- What it does: takes the energy when a robot's shoulder overruns its travel at full speed. It is replaced after the crash.
- It lies at either end of an arc-shaped groove, 27 mm deep, round the shoulder axis. The outer wall has a radius of 97.5 mm, with 7.5 mm corners at the ends. Inside, a reducer's flange stands at radius 83 mm.
- A lug, 10 mm wide on radius 90 mm, comes along the groove and reaches to 2 mm above its floor. At first touch its flank is 30.3° from the groove's end, and a 2 mm pad lies between lug and block.
- Energy: 300 J at one end, to be stopped within 16°. 255 J at the other, within 9.5°.
- The force should stay below about 35 kN.
- Two pieces are stacked at each end, 1600 a year in all.

I want metal that flows at a steady, modest force, so the block is soft 1050-H14 aluminium, laser-cut from 10 mm plate. Two layers give a section of 10 × 20 mm, which yields at roughly 20 kN and hardens as it shortens.

At a mean of 24 kN, 300 J takes 12.5 mm, which is 8° at a radius of 90 mm. The pad adds 1.3°, and both ends stay within their limits.

The pad uses 1.3° of the 30.3°, which leaves a block of 29°, about 46 mm long. It loses little more than a quarter of that length. A squashed block grows sideways, so it spans only radius 85 to 95 mm. That leaves 2.5 mm to the outer wall and 2 mm to the flange.

The outer corner at the closed end is rounded to follow the groove. The piece is flat, so turned over it fits the other end.

The model, in CadQuery:

```python
"""J2 crush block. One layer, for the end of an arc that begins upright. Its outer corner follows the arc's, and it has room to swell by a half."""

import math
import cadquery as cq

STOP_W, STOP_CORNER = 10, 7.5  # J2's and J3's lugs and blocks, and the corners of their arcs
CRUSH_T = 10

# A lug on the lower arm's hub runs in an arc, with blocks of soft aluminium and a polyurethane pad in each end. block is a length in degrees.
radius, block_length = 90, 29


def polar(r, angle):
    return r * math.cos(math.radians(angle)), r * math.sin(math.radians(angle))


def sector(inner, outer, first, last):
    """Part of a ring, between two angles from upright."""
    start, middle, end = 90 - first, 90 - (first + last) / 2, 90 - last
    return (
        cq.Workplane("XY")
        .moveTo(*polar(inner, start))
        .threePointArc(polar(inner, middle), polar(inner, end))
        .lineTo(*polar(outer, end))
        .threePointArc(polar(outer, middle), polar(outer, start))
        .close()
        .extrude(CRUSH_T)
    )


def stop_arc(first, last):
    """It opens inward, to the reducer's recess."""
    return (
        sector(radius - STOP_CORNER - 6, radius + STOP_CORNER, first, last)
        .edges("|Z")
        .fillet(STOP_CORNER)
    )


block = sector(radius - STOP_W / 2, radius + STOP_W / 2, 0, block_length)
block = block.intersect(stop_arc(0, 90))

result = block
```
